- Turns the work: 3,000 N across the tool face, 300 N m, 300 rpm; 200 a year. Datum: front bearing shoulder, positive toward the nose.
- +77: tool face to ISO 9409-1-80-6-M8. A 100 mm lip seal runs at +10 to +22, in grit and fluid.
- One M75x1.5 nut clamps this column, from the shoulder rearward:
  - bearing pair, bore 90, to -48
  - sleeve, bore 85.2, to -105
  - bearing, bore 85, to -123
  - rotor hub, bore 82, to -163, without backlash; key 14 x 9 x 36
  - encoder ring, bore 80, to -173
  - ring, bore 80.1, to -183
  - nut, to -201
- The three bearings together may be 0.96 mm narrow.
- -280: an end cap with a 50 mm spigot, 4 mm long, and six M4 screws on a 65 mm circle.
- Air or wires pass through the middle.

Everything slides on from the rear, so the diameters fall in that order: 90, 85, 82, 80, the M75 thread, then a 73 mm tail that passes under the nut. The seats of the hub and the bearings begin 1.5 mm inside their rings. Even with bearings 0.96 mm narrow, the nut clamps rings and never a step.

The hub's seat is ground to 82.035 mm for a press fit, which carries reversing torque without play; the keyway backs it up.

The nose load gives 3,000 × 101 mm = 303 N m at the middle of the pair. With 90 mm outside and a 48 mm bore that is 4.6 MPa and about 3 µm of bending at the tool face, so there is room for the bore.

42CrMo4 lets the seal's track be induction-hardened against grit. The piece is turned from tube, with reliefs at the ground shoulders. The nose tapers to 94.5 mm over its last 5 mm to lead the seal on, so tools centre in the 50 mm bore and not on the rim.

The part in CadQuery (millimetres):

```python
"""Spindle. z points to the nose; the front bearing shoulder, datum of the brief, lies at z = 184."""

import math
import cadquery as cq

PITCH = {3: 0.5, 4: 0.7, 5: 0.8, 6: 1, 8: 1.25}
TAP_DRILL = {3: 2.5, 4: 3.3, 5: 4.2, 6: 5, 8: 6.8}
RUN_OUT = 3  # pitches of core hole under a blind thread
POINT = 140  # drill point angle
EDGE = 0.5  # usual chamfer
GRIND_RELIEF_W, GRIND_RELIEF_DEPTH = 2, 0.4  # at each ground shoulder


def evenly(count, first=0):
    return [first + 360 * k / count for k in range(count)]


def polar(r, angle, z=0):
    return (r * math.cos(math.radians(angle)), r * math.sin(math.radians(angle)), z)


COVER_SPIGOT_L = 10
MAZE_END_GAP = 1
FRONT_BEARING = dict(bore=90, d=140, w=24, ball=15, balls=20, angular=True)  # 7018
REAR_BEARING = dict(bore=85, d=120, w=18, ball=10, balls=24, angular=False)  # 61917
FRONT_JOURNAL, REAR_JOURNAL = FRONT_BEARING["bore"] + 0.01, REAR_BEARING["bore"] + 0.01  # k5
HEAD_END = 190
RETAINER_SPIGOT_L = 7
RETAINER_GAP = 1  # the retainer that clamps the front pair's outer rings stands this far off the bearings' housing
RETAINER_AT = HEAD_END + RETAINER_GAP
SHOULDER_AT = RETAINER_AT - RETAINER_SPIGOT_L
FRONT_BEARING_AT = SHOULDER_AT - 2 * FRONT_BEARING["w"]
NOSE_D, NOSE_END = 100, 261  # ISO 9409-1-80-6-M8
NOSE_LEAD_IN_D, NOSE_LEAD_IN_L = 94.5, 5  # ISO 6194-1, for the seal
NOSE_PCD, NOSE_ANGLES, NOSE_SCREW, NOSE_TAP, NOSE_PIN_D, NOSE_PIN_DEPTH = 80, evenly(6, 30), 8, 14, 8, 10
SPIGOT_BORE, SPIGOT_DEPTH, SPINDLE_BORE = 50, 8, 48
TAIL_D, TAIL_AT = 73, -96
NUT_THREAD = 75
THREAD_AT = -22
RELIEF_D = 72.6
RELIEF_W = 3
SCALE_SEAT_D, SCALE_SEAT_AT, SCALE_GRIP = 80, 3, 0.02  # the encoder ring is centred by a press fit
HUB_SEAT_D, HUB_GRIP = 82, 0.035  # the hub's press fit carries twice the peak torque without backlash
CLAMP_GAP = 1.5  # each seat starts this far inside its ring, so that the nut clamps the column with the narrowest bearings too
NUT_W = 18
NUT_AT = -17
MAZE_RING_AT = NUT_AT + NUT_W
MAZE_RING_T = COVER_SPIGOT_L + MAZE_END_GAP - MAZE_RING_AT
SCALE_W = 10
SCALE_AT = MAZE_RING_AT + MAZE_RING_T
HUB_AT = SCALE_AT + SCALE_W
HUB_L = 40
KEY_W = 14
KEY_H = 9
KEY_L = 36
KEY_SHAFT_DEPTH = 5.5
KEY_SEAT_W = KEY_W - 0.04  # P9
KEY_AT = HUB_AT + (HUB_L + CLAMP_GAP) / 2
REAR_BEARING_AT = HUB_AT + HUB_L
CAP_PCD = 65
CAP_ANGLES = evenly(6)
CAP_SCREW = 4
CAP_TAP = 10
HUB_STEP, REAR_STEP, FRONT_STEP = HUB_AT + CLAMP_GAP, REAR_BEARING_AT + CLAMP_GAP, FRONT_BEARING_AT + CLAMP_GAP
SCALE_JOURNAL, HUB_JOURNAL = SCALE_SEAT_D + SCALE_GRIP, HUB_SEAT_D + HUB_GRIP
SPINDLE = ([(TAIL_D, TAIL_AT, EDGE), (TAIL_D, THREAD_AT), (NUT_THREAD, THREAD_AT + 1), (NUT_THREAD, SCALE_SEAT_AT), (SCALE_JOURNAL, SCALE_SEAT_AT, 1), (SCALE_JOURNAL, HUB_STEP),
            (HUB_JOURNAL, HUB_STEP, 0.3), (HUB_JOURNAL, REAR_STEP), (REAR_JOURNAL, REAR_STEP, 0.8), (REAR_JOURNAL, FRONT_STEP), (FRONT_JOURNAL, FRONT_STEP, 1), (FRONT_JOURNAL, SHOULDER_AT),
            (NOSE_D, SHOULDER_AT, EDGE), (NOSE_D, NOSE_END - NOSE_LEAD_IN_L), (NOSE_LEAD_IN_D, NOSE_END)],
           [(SPIGOT_BORE, TAIL_AT, EDGE), (SPIGOT_BORE, TAIL_AT + SPIGOT_DEPTH), (SPINDLE_BORE, TAIL_AT + SPIGOT_DEPTH), (SPINDLE_BORE, NOSE_END - SPIGOT_DEPTH),
            (SPIGOT_BORE, NOSE_END - SPIGOT_DEPTH), (SPIGOT_BORE, NOSE_END, EDGE)])
THREAD_RELIEF = (RELIEF_D, SCALE_SEAT_AT - RELIEF_W / 2, RELIEF_W)
SEAT_RELIEFS = [(d - 2 * GRIND_RELIEF_DEPTH, z - GRIND_RELIEF_W / 2, GRIND_RELIEF_W)
                for d, z in ((SCALE_SEAT_D, HUB_STEP), (HUB_SEAT_D, REAR_STEP), (REAR_BEARING["bore"], FRONT_STEP), (FRONT_BEARING["bore"], SHOULDER_AT))]


def corners(outside, inside):
    """A turned outline as a loop of (radius, z), with its chamfers laid in."""
    loop = [*outside, *reversed(inside)]
    points = []
    for k, (d, z, *edge) in enumerate(loop):
        here = cq.Vector(d / 2, z)
        neighbours = [cq.Vector(p[0] / 2, p[1]) for p in (loop[k - 1], loop[(k + 1) % len(loop)])]
        ends = [here + (n - here).normalized() * edge[0] for n in neighbours] if edge else [here]
        points.extend((round(p.x, 4), round(p.y, 4)) for p in ends)
    return points


def turned(outline, grooves=()):
    """A turned piece; grooves are (root diameter, middle, width)."""
    body = cq.Workplane("XZ").polyline(corners(*outline)).close().revolve(360, (0, 0), (0, 1))
    for root, z, width in grooves:
        body = body.cut(cq.Workplane("XZ").moveTo(root, z).rect(root, width).revolve(360, (0, 0), (0, 1)))
    return body


def drilled(d, depth):
    """A blind hole along -z, with the drill's point under its depth."""
    tip = -depth - d / 2 / math.tan(math.radians(POINT / 2))
    return (
        cq.Workplane("XZ")
        .polyline([(0, 0), (0, tip), (d / 2, -depth), (d / 2, 0)])
        .close()
        .revolve(360, (0, 0), (0, 1))
    )


def tapped(size, depth):
    thread = cq.Workplane("XY").circle(size / 2).extrude(-depth)
    return drilled(TAP_DRILL[size], depth + RUN_OUT * PITCH[size]).union(thread)


def on_circle(hole, pcd, angles, z=0):
    return (
        cq.Workplane("XY")
        .pushPoints([polar(pcd / 2, a, z) for a in angles])
        .eachpoint(lambda loc: hole.val().moved(loc))
    )


key_seat = (
    cq.Workplane("YZ", origin=(HUB_SEAT_D / 2 - KEY_SHAFT_DEPTH, 0, KEY_AT))
    .slot2D(KEY_L, KEY_SEAT_W, 90)
    .extrude(KEY_H)
)
cap_hole = tapped(CAP_SCREW, CAP_TAP).rotate((0, 0, 0), (1, 0, 0), 180)

spindle = (
    turned(SPINDLE, [THREAD_RELIEF, *SEAT_RELIEFS])
    .cut(key_seat)
    .cut(on_circle(cap_hole, CAP_PCD, CAP_ANGLES, TAIL_AT))
    .cut(on_circle(tapped(NOSE_SCREW, NOSE_TAP), NOSE_PCD, NOSE_ANGLES, NOSE_END))
    .cut(on_circle(drilled(NOSE_PIN_D, NOSE_PIN_DEPTH), NOSE_PCD, [0], NOSE_END))
)

result = spindle
```
